- Job: stop a lock nut that slides along a drone's arm tube, and keep it from turning by itself in vibration, whether shut or run back.
- Tube: carbon, 26 mm outside.
- Datum: x outward along the tube from the nut's inner lip, with the nut shut. The lip has a bore of 29.4 mm and must meet the stop at x 13.5.
- From the lip the nut has a skirt with a bore of 32.6 mm to x 22.5, which widens by 0.8 to its end at x 23.5. All of it moves out by 13.5 when the nut is undone.
- Someone may jerk the nut back with 200 N.
- Rain, dust, -10 to 40 °C.
- 8,000 a year, four on each aircraft.

A plain ring does both jobs if it sits inside the nut's skirt. It is turned from 6061 tube and anodised.

It starts at x 13.5 and is 10 mm long, so its end is flush with the shut nut. The outside is 32.3 mm, 0.15 clear of the skirt all round. The lip lands on a shoulder more than 1 mm wide.

For the drag there is a groove for a 30 x 1.5 O-ring at x 17.5. That place lies under the skirt with the nut shut and with it run back. On the groove's 30.2 mm floor the ring stands at 33.2, so the skirt squeezes it by 0.3, a fifth of its cord. Under the groove 2 mm of wall is left.

The bore is 26.2 mm for a 0.1 glue line, with a lead-in. A jerk of 200 N loads the bond with about 0.25 MPa.

The model, in build123d:

```python
"""Stop collar. Here x starts 43.5 mm inward of the shut nut's lip, so the collar runs from x 57 to 67. The sleeve is the lock nut."""

from build123d import *

ARM_D = 26
SLEEVE_END = 67
SKIRT_BORE = 32.6
LIP_END = 43.5
SLEEVE_TRAVEL = 13.5
COLLAR_D, COLLAR_X, DRAG_RING, DRAG_RING_X = SKIRT_BORE - 0.3, LIP_END + SLEEVE_TRAVEL, (30, 1.5), 61  # the collar stops the undone sleeve, and its O-ring keeps the sleeve from turning
COLLAR_OUTSIDE = [(COLLAR_D - 0.6, COLLAR_X), (COLLAR_D, COLLAR_X + 0.3), (COLLAR_D, DRAG_RING_X - 1), (DRAG_RING[0] + 0.2, DRAG_RING_X - 1), (DRAG_RING[0] + 0.2, DRAG_RING_X + 1), (COLLAR_D, DRAG_RING_X + 1),
                  (COLLAR_D, SLEEVE_END)]
COLLAR_INSIDE = [(ARM_D + 1, COLLAR_X), (ARM_D + 0.2, COLLAR_X + 0.4), (ARM_D + 0.2, SLEEVE_END)]


def outline(points, plane=Plane.XY):
    """A face through points (u, v) or (u, v, corner radius)."""
    with BuildSketch(plane) as sketch:
        with BuildLine():
            Polyline(*[p[:2] for p in points], close=True)
        make_face()
        for point in points:
            if len(point) > 2:
                fillet(sketch.vertices().sort_by_distance((*point[:2], 0))[0], point[2])
    return sketch.sketch


def turned(outside, inside=None, axis="Z", mode=Mode.ADD):
    """A solid of revolution between two outlines."""
    inside = inside or [(0, outside[0][1]), (0, outside[-1][1])]
    closed = outside + ([(0, outside[-1][1])] if inside[-1][0] == 0 and inside[-1][1] != outside[-1][1] else []) + inside[::-1]
    points = [(d / 2, at, *r) if axis == "Z" else (at, d / 2, *r) for d, at, *r in closed]
    revolve(outline(points, Plane.XZ), Axis.Z if axis == "Z" else Axis.X, mode=mode)


with BuildPart() as collar:
    turned(COLLAR_OUTSIDE, COLLAR_INSIDE, "X")

result = collar.part
```
